- Runner under one side of a cleaning drone's landing gear; the aircraft stands on two.
- Datum: the runner's middle, distances fore and aft in mm.
- Two leg fittings, bore 20.3 and 48 long, are centred at ±67.
- Soft ground sleeves, bore 20 and 150 long, sit outboard of the fittings. Ground contact must reach at least ±220.
- No part of the runner beyond ±300.
- A landing at 1.5 m/s puts about 800 N into each leg. It comes from the ground midway along the sleeve, near ±175.
- People carry the aircraft by the runners.
- Wet ground, grit and detergent.
- Needed: 240 a year.

The runner is a beam that overhangs its legs. From the sleeve's middle to the middle of the leg fitting is 175 − 67 = 108 mm. A hard landing loads both ends, and slender legs do little to stop the fittings rocking, so the tube between them may have to carry all of 800 N × 108 mm = 86 N m.

The fittings fix the outside at 20 mm. With a 1 mm wall, the section modulus is 270 mm³ and the stress 320 MPa. That would bend 6061 for good, as it yields at about 275 MPa, while 7075-T6 yields at 450 MPa or more and keeps a margin of 1.4.

At 500 mm long it carries the sleeves flush with its ends and puts ground contact out to ±250. There are no cross-holes, so nothing weakens the tube beside the fittings.

It is sawn from drawn tube. Because hands meet its open ends, each gets a 0.2 mm chamfer outside and inside on the lathe. Anodising follows.

CAD program (FreeCAD, mm):

```python
"""Skid, along x from one end at x = 0; the runner's middle, the brief's datum, is at x = 250."""

import FreeCAD as App
import Part
from FreeCAD import Vector

EDGE_BREAK = 0.2  # chamfer on both ends, outside and inside
SKID_L = 500
LEG_D = 20
SKID_BORE = 18


def half_section(outside, inside):
    """The face that makes a turned piece, from rows of (diameter, place along the axis)."""
    rows = [*outside, *reversed(inside)]
    points = [Vector(x, d / 2, 0) for d, x in rows]
    return Part.Face(Part.makePolygon([*points, points[0]]))


def ring_rows(d, bore, length, edge=0.3):
    return ([(d - 2 * edge, 0), (d, edge), (d, length - edge), (d - 2 * edge, length)],
            [(bore + 2 * edge, 0), (bore, edge), (bore, length - edge), (bore + 2 * edge, length)])


SKID_ROWS = ring_rows(LEG_D, SKID_BORE, SKID_L, EDGE_BREAK)

skid = half_section(*SKID_ROWS).revolve(Vector(0, 0, 0), Vector(1, 0, 0), 360)

result = skid
Part.show(result)
```
